Two of these, 3,000 a year, fix the ends of an oil hose to a shock absorber and its reservoir, and the oil flows through them.

Measured from the outer washer's outside face, inward: a soft washer 1 mm thick, 10.2 mm inside and 13.5 outside; the hose's ring fitting, 10 mm thick with a 10.1 mm bore and an oil channel round its middle at 6 mm; a second such washer; then, at 12 mm, the port's face in an aluminium body, threaded M10 x 1 for 10 mm. Oil must pass whatever angle the part stops at. The rod displaces 0.2 litres a second at 1 m/s, and the hose fitting's own passage is 4.6 mm. Pressure peaks at 80 bar. The joint is opened for service and sits in road spray.

The oil's path sets the sizes. A 4.5 mm bore comes up 17 mm from the threaded end and meets a 3 mm cross hole at the fitting's channel. The cross hole goes right through, so two openings give 14 mm², close to the bore's 16 and the fitting's 17, and the speed is about 14 m/s. Between thread and head the shank is waisted to 8.6 mm, so oil gets all round it at any angle.

The first 3 mm under the head stay at 10 mm, to centre the washer and fitting. The bolt is 20 mm long, so 8 mm enters the port. A 14 mm hexagon covers the 13.5 mm washer.

The weakest place is the cross hole, with 30 mm² left. Eighty bar over the whole washer is 1.15 kN, or 38 MPa, which leaves strength for tightening. Free-cutting steel 11SMnPb30 from hexagon bar does this cheaply; zinc plating handles the spray.

The part in OpenSCAD (millimetres):

```openscad
// Banjo bolt.

$fn = 96;
eps = 0.01;

BANJO_THREAD = [10, 1];
BANJO_W = 10;
GASKET_T = 1;
BOLT_AF = 14;
BOLT_HEAD = 4.5;
BOLT_L = 20;
BOLT_THREAD_L = 9.5;
BOLT_BORE = 4.5;
BOLT_BORE_L = 17;
BOLT_FEED_D = 3;
BOLT_CHAMFER = 0.7;

// Revolves an outline of (diameter, z) about Z.
module turn(points) {
    rotate_extrude()
        polygon([for (p = points) [p[0] / 2, p[1]]]);
}

// The diameter of the run-out groove of an outside thread.
function relief(thread) = thread[0] - 1.4 * thread[1];

// The diameter to which a hexagon's corners are turned.
function corners(af) = round((af / cos(30) - 0.2) * 10) / 10;

d = BANJO_THREAD[0];
waist = relief(BANJO_THREAD);
feed = -GASKET_T - BANJO_W / 2;

module bolt() {
    turn([
        [0, BOLT_HEAD], [BOLT_AF - 0.4, BOLT_HEAD],
        [corners(BOLT_AF), BOLT_HEAD - 0.7], [corners(BOLT_AF), 0],
        [d, 0], [d, -3],
        [waist, -3.7], [waist, BOLT_THREAD_L - BOLT_L + 0.7],
        [d, BOLT_THREAD_L - BOLT_L],
        [d, BOLT_CHAMFER - BOLT_L], [d - 2 * BOLT_CHAMFER, -BOLT_L],
        [BOLT_BORE, -BOLT_L],
        [BOLT_BORE, BOLT_BORE_L - BOLT_L], [0, BOLT_BORE_L - BOLT_L]
    ]);
}

// everything outside the hexagon of the head
module flats() {
    translate([0, 0, -eps])
        linear_extrude(BOLT_HEAD + 2 * eps)
            difference() {
                circle(r = BOLT_AF);
                circle(d = BOLT_AF / cos(30), $fn = 6);
            }
}

module cross_hole() {
    translate([0, 0, feed])
        rotate([0, 90, 0])
            cylinder(d = BOLT_FEED_D, h = 2 * BOLT_AF, center = true);
}

difference() {
    bolt();
    flats();
    cross_hole();
}
```
